- Earthed rod that joins an epoxy insulating rod to its drive in a 12 kV breaker. It guides the contact spring and pulls the contact open.
- Datum: the spring's upper seat. A 4 mm steel washer lies above it, then resin, 64 mm across up to 16 mm and narrowing to 36 mm at 37 mm.
- Live metal begins 64.7 mm above the datum, on the same axis.
- Below the datum slide a spool with a 12.2 mm bore and a trunnion with a 13 mm hole.
- Two M12 nuts, 18 and 6 mm high, seat 93 mm below the datum. Their tightening torque passes through the rod into the resin.
- A snap ring of 1 mm wire, centred 69.5 mm below, holds the spring preloaded before installation.
- Load: 2,070 N steady pull when open, plus a blow at each of 10,000 openings.
- Dry air, -40 to +40 °C. 2,400 a year.

This stem has to hold in brittle resin under repeated blows, and must not concentrate the electric field there.

A head 24 mm across and 10 mm long starts 20 mm above the datum. The nuts pull it down while the spring pushes the washer up, so the 16 mm of resin between them is squeezed rather than stretched. Under the head that is 2,070 N / 339 mm² = 6 MPa. The head's top edge is rounded by 6 mm, and 35 mm of resin remain to the live metal.

The shank is 12 mm thick, to run in the spool. Its weakest section is the M12 thread: 2,070 / 84 = 25 MPa, which leaves most of the steel's strength for the blows. A 2 mm radius eases the step into the head. The shank ends 119 mm below the datum, 2 mm past the lock nut. A groove 1 mm wide and 0.5 mm deep takes the snap ring.

All of it is round, so I turn it from C45 and zinc-plate it. Left smooth, it would have only bond and friction to keep it from turning in the resin while the nuts are tightened. So the shank has a straight knurl of 1 mm pitch, 0.4 mm deep, from 6 to 17 mm above the datum, between washer and head. The head screens its ridges from the live metal.

The part in build123d (millimetres):

```python
"""Spring stem. The rounded head is cast into the insulating rod, and takes the blow of opening; the knurl under it keeps the stem from turning there. The other end is M12."""

from math import cos, dist, radians, sin
from build123d import *

def polar(radius, angle, centre=(0, 0)):
    return centre[0] + radius * cos(radians(angle)), centre[1] + radius * sin(radians(angle))


POLE_X = -63
CONTACT_GAP = 10
POLE_CRANK_R = 40.3
MAIN_SWING = 22
MAIN_AXIS = (POLE_X - 40, 130)
TRUNNION = polar(POLE_CRANK_R, MAIN_SWING / 2, MAIN_AXIS)
TRUNNION_FLATS = 16
WIPE = 2 * (TRUNNION[1] - MAIN_AXIS[1]) - CONTACT_GAP  # 5.4: how much further the drive squeezes the spring once the contacts touch
SPOOL_Z = TRUNNION[1] + TRUNNION_FLATS / 2
SPOOL_H = 21
SPOOL_RECESS = (13.5, 10)
SNAP_WIRE = 1
KEEPER_SLACK = 2
SPRING_STEM_D = 12
SPRING_STEM_L = 119
SPRING_STEM_HEAD_D = 24
SPRING_STEM_HEAD = (20, 30)
SPRING_STEM_KNURL = (6, 17)
KNURL_GROOVES = 38  # 1 mm pitch
KNURL_DEPTH = 0.4
CONTACT_SPRING = dict(wire=7.5, outer=45, active_coils=3.25, free_length=67, fitted_length=56 - WIPE)  # 188 N/mm, 2070 N at touch; shot-peened
ROD_Z = SPOOL_Z + SPOOL_H + CONTACT_SPRING["fitted_length"]
SNAP_RING_Z = SPOOL_Z + SPOOL_RECESS[1] - WIPE - KEEPER_SLACK - SNAP_WIRE / 2


def outline(points, plane=Plane.XY):
    """A closed sketch through (u, v) or (u, v, corner radius)."""
    flat = list(dict.fromkeys(p[:2] for p in points))
    if sum(a[0] * b[1] - a[1] * b[0] for a, b in zip(flat, flat[1:] + flat[:1])) < 0:
        flat.reverse()
    with BuildSketch() as sketch:
        Polygon(*flat, align=None)
        for radius in sorted({p[2] for p in points if len(p) > 2}):
            fillet([v for v in sketch.vertices() if any(p[2:] == (radius,) and dist(p[:2], (v.X, v.Y)) < 1e-4 for p in points)], radius)
    return plane * sketch.sketch


def half_section(points):
    """A sketch through (radius, z) or (radius, z, corner radius), to revolve about z."""
    return outline(points, Plane.XZ)


def pierce(diameter, *places):
    """Cuts round holes in the open sketch, at its origin if no place is given."""
    with Locations(*(places or [(0, 0)])):
        Circle(diameter / 2, mode=Mode.SUBTRACT)


def ring(bore, outside, length):
    """A plain ring, standing on z = 0; here it cuts the snap ring's groove."""
    with BuildPart() as part:
        with BuildSketch():
            Circle(outside / 2)
            pierce(bore)
        extrude(amount=length)
    return part.part


r, head, (low, high), end = SPRING_STEM_D / 2, SPRING_STEM_HEAD_D / 2, SPRING_STEM_HEAD, -SPRING_STEM_L
with BuildPart() as stem:
    revolve(half_section([(0, end), (r - 1.5, end), (r, end + 1.5), (r, low, 2), (head, low, 3), (head, high, 6), (0, high)]))
    add(Pos(0, 0, SNAP_RING_Z - ROD_Z - SNAP_WIRE / 2) * ring(SPRING_STEM_D - SNAP_WIRE, 2 * head, SNAP_WIRE), mode=Mode.SUBTRACT)
    with BuildSketch(Plane.XY.offset(SPRING_STEM_KNURL[0])):  # the inner half of each square cuts a groove of 90 degrees
        with PolarLocations(r, KNURL_GROOVES):
            Polygon((-KNURL_DEPTH, 0), (0, -KNURL_DEPTH), (KNURL_DEPTH, 0), (0, KNURL_DEPTH), align=None)
    extrude(amount=SPRING_STEM_KNURL[1] - SPRING_STEM_KNURL[0], mode=Mode.SUBTRACT)

result = stem.part
```
